- Drives the hollow input shaft of a robot's base reducer from a belt. 400 a year, in a closed, dry housing.
- Datum: end face of the input shaft; distances run away from the reducer.
- Input shaft: 64 mm outside, 46 bore, six M4 threads on a 55 mm circle.
- A cable sleeve 44 mm across runs through the middle and must not be touched.
- Belt: HTD 5M, 15 wide, 72 teeth. The motor's pulley has 36 teeth and flanges; the ratio is 4:3 down.
- The belt crosses under screw heads that reach to +2. A motor plate overlaps the pulley's edge at +27.
- Load: 7.5 N m peak, with the reducer's losses, at up to 3,730 rpm.
- The belt is slid on along the axis after the pulley is fitted.

A 4:3 ratio from 36 teeth gives 48 teeth, 75.3 mm over the tips. The peak belt pull is only 7.5 / 0.0382 = 196 N, so 6061 aluminium will do, and it keeps the fast side light. The blank is turned; then the grooves are drilled and the teeth milled to their tip radii, which needs no hob.

A recess 3 mm deep and 64.04 mm across centres it on the shaft. The web is 9 mm thick with a 46 mm bore, which clears the sleeve by 1 mm all round. The six screws sit in a 63 mm pocket, inside the teeth, where about 4 mm of metal remains under the grooves.

The toothed face is 18 mm wide and runs from +7 to +25. That keeps the belt clear of the screw heads and the pulley 2 mm off the motor plate. There are no flanges, so the belt slides on; those of the motor's pulley guide it.

The model, in FreeCAD:

```python
"""J1 reducer pulley."""

import math
import FreeCAD as App
import Part
from FreeCAD import Vector


def polar(radius, angle):
    return Vector(radius * math.cos(math.radians(angle)), radius * math.sin(math.radians(angle)), 0)


def ring(pcd, count, start=0):
    return [polar(pcd / 2, start + 360 * k / count) for k in range(count)]


def turned(points):
    """A solid turned about Z from its contour's points (r, z)."""
    contour = [Vector(r, 0, z) for r, z in points]
    face = Part.Face(Part.makePolygon(contour + contour[:1]))
    return face.revolve(Vector(0, 0, 0), Vector(0, 0, 1), 360)


CLEAR = {3: 3.4, 4: 4.5, 5: 5.5, 6: 6.6, 8: 9, 10: 11}  # ISO 273 medium
CAP_SCREW = {3: (5.5, 2.5), 4: (7, 3), 5: (8.5, 4), 6: (10, 5), 8: (13, 6), 10: (16, 8)}  # ISO 4762: head, key
PLAY = 0.04

# hollow hat unit 40, 80 to 1, 206 N m, lightweight, bore 46
shaft = 64
bore = 46
input_pcd = 55
input_screw = 4
INPUT_SCREWS = 6

# HTD 5M
pitch = 5
land = 0.57
groove_d = 3.3
depth = 2.16
tip_r = 0.5
face_width = 18

driven = 48
recess = 3
edge = 0.3  # lead-in chamfer
J1_TEETH = 7
J1_WEB = 9


def wheel(count, floor, top):
    """The rim of an HTD pulley, with a groove on +x: the round floor of each groove flares out into the radii of the tips."""
    # The radius over the tips, that of the grooves' centres, and the angle from a groove to the centre of the next tip
    out = count * pitch / (2 * math.pi) - land
    groove, tip_centre = out - depth + groove_d / 2, out - tip_r
    angle = math.degrees(math.acos(
        (groove ** 2 + tip_centre ** 2 - (groove_d / 2 + tip_r) ** 2) / (2 * groove * tip_centre)))
    step = 360 / count

    tip, crest = polar(tip_centre, angle), polar(out, angle)
    flank = tip + (Vector(groove, 0, 0) - tip).normalize() * tip_r
    middle = tip + (flank + crest - tip * 2).normalize() * tip_r
    rising = [flank, middle, crest]
    falling = [Vector(p.x, -p.y, 0) for p in reversed(rising)]
    points = falling + [Vector(out - depth, 0, 0)] + rising + [polar(out, step / 2), polar(out, step - angle)]
    arcs = [Part.Arc(*points[k:k + 3]).toShape() for k in range(0, 8, 2)]
    rim = Part.Wire([arc.rotated(Vector(0, 0, 0), Vector(0, 0, 1), k * step)
                     for k in range(count) for arc in arcs])
    rim.translate(Vector(0, 0, floor))
    return Part.Face(rim).extrude(Vector(0, 0, top - floor))


def reducer_pulley(first, web):
    """z = 0 seats on the reducer's input end; the teeth begin at first. For want of an HTD hob, grooves and tips are drilled and milled from a wider rim"""
    over, top = 2 * (driven * pitch / (2 * math.pi) - land), first + face_width
    hub = math.floor(over - 2 * depth - 0.4) / 2
    pocket = math.ceil(input_pcd + CAP_SCREW[input_screw][0] + 0.8) / 2
    seat = (shaft + PLAY) / 2

    outside = turned([
        (0, -recess), (hub - edge, -recess), (hub, -recess + edge), (hub, first), (0, first)])
    inside = turned([
        (0, -recess),
        (seat + edge, -recess), (seat, -recess + edge), (seat, 0),
        (bore / 2 + edge, 0), (bore / 2, edge), (bore / 2, web - edge), (bore / 2 + edge, web),
        (pocket, web), (pocket, top - edge), (pocket + edge, top),
        (0, top)])
    screws = [Part.makeCylinder(CLEAR[input_screw] / 2, web + 1.2, point + Vector(0, 0, -1))
              for point in ring(input_pcd, INPUT_SCREWS)]

    body = outside.fuse(wheel(driven, first, top)).removeSplitter()
    return body.cut(inside).cut(screws)


result = reducer_pulley(J1_TEETH, J1_WEB)
Part.show(result)
```
